- Joins an oven door's hinge bracket to the hot chamber, so that the thin cabinet between them carries no load. 800 a year, two per oven.
- Datum: the bolt's axis, on the front face of the chamber's stainless collar.
- The post stands on that collar, whose edge is 13 mm from the axis on one side.
- In front, 25 mm from the collar, lies a mica pad 10 mm thick, 26 mm across, with a 12 mm hole.
- An M8 bolt comes through bracket, cabinet and pad, and enters the post by 14.8 mm.
- Pull: a hard-turned door clamp loads the hinge with 2.5 kN, shared by two posts, so 1.25 kN each along the axis.
- The collar reaches about 200 °C.

The post fills the 25 mm between collar and mica pad, and takes the bracket's bolt. It is turned from 304 bar, which welds to the stainless collar without a change of alloy and leads about a third as much heat as mild steel.

Strength doesn't set its diameter: round the M8 thread, 1250 N / 264 mm² is under 5 MPa. The weld and the pad do. At 20 mm the post leaves 3 mm to the collar's edge for a fillet weld. It also covers enough of the pad outside its 12 mm hole to press on about 170 mm².

The thread is 17 mm deep, so the bolt, which enters 14.8 mm, clamps the bracket before it runs out of thread. The hole is blind and leaves the welded end solid. The front edge has a 0.5 mm chamfer, so that it doesn't cut into the mica.

The part in OpenSCAD (millimetres):

```openscad
// Hinge post. Origin: the bolt's axis on the face that meets the mica pad.
// The post runs down from there, and its welded end stands on the collar at z = -25.

$fn = 96;

PITCH = [[3, 0.5], [4, 0.7], [5, 0.8], [6, 1], [8, 1.25]];
EDGE = 0.5;   // chamfer of turned ends
POINT = 0.6;  // height of a drill's point over its radius
RECESS = 30;
BREAK_T = 5;
PAD_T = 10;
POST_D = 20;
POST_L = RECESS + BREAK_T - PAD_T;
POST_THREAD = 17;
eps = 0.01;

// The room of a blind tapped hole that runs down from z = 0, with its run-out and drill point.
module tapped(d, depth) {
    pitch = lookup(d, PITCH);
    core = round((d - pitch) * 10) / 10 / 2;
    floor_z = -depth - 3 * pitch;
    rotate_extrude()
        polygon([
            [0, eps], [d / 2, eps], [d / 2, -depth], [core, -depth],
            [core, floor_z], [0, floor_z - POINT * core]
        ]);
}

module post() {
    difference() {
        rotate_extrude()
            polygon([
                [0, -POST_L], [POST_D / 2, -POST_L], [POST_D / 2, -EDGE],
                [POST_D / 2 - EDGE, 0], [0, 0]
            ]);
        tapped(8, POST_THREAD);
    }
}

post();
```
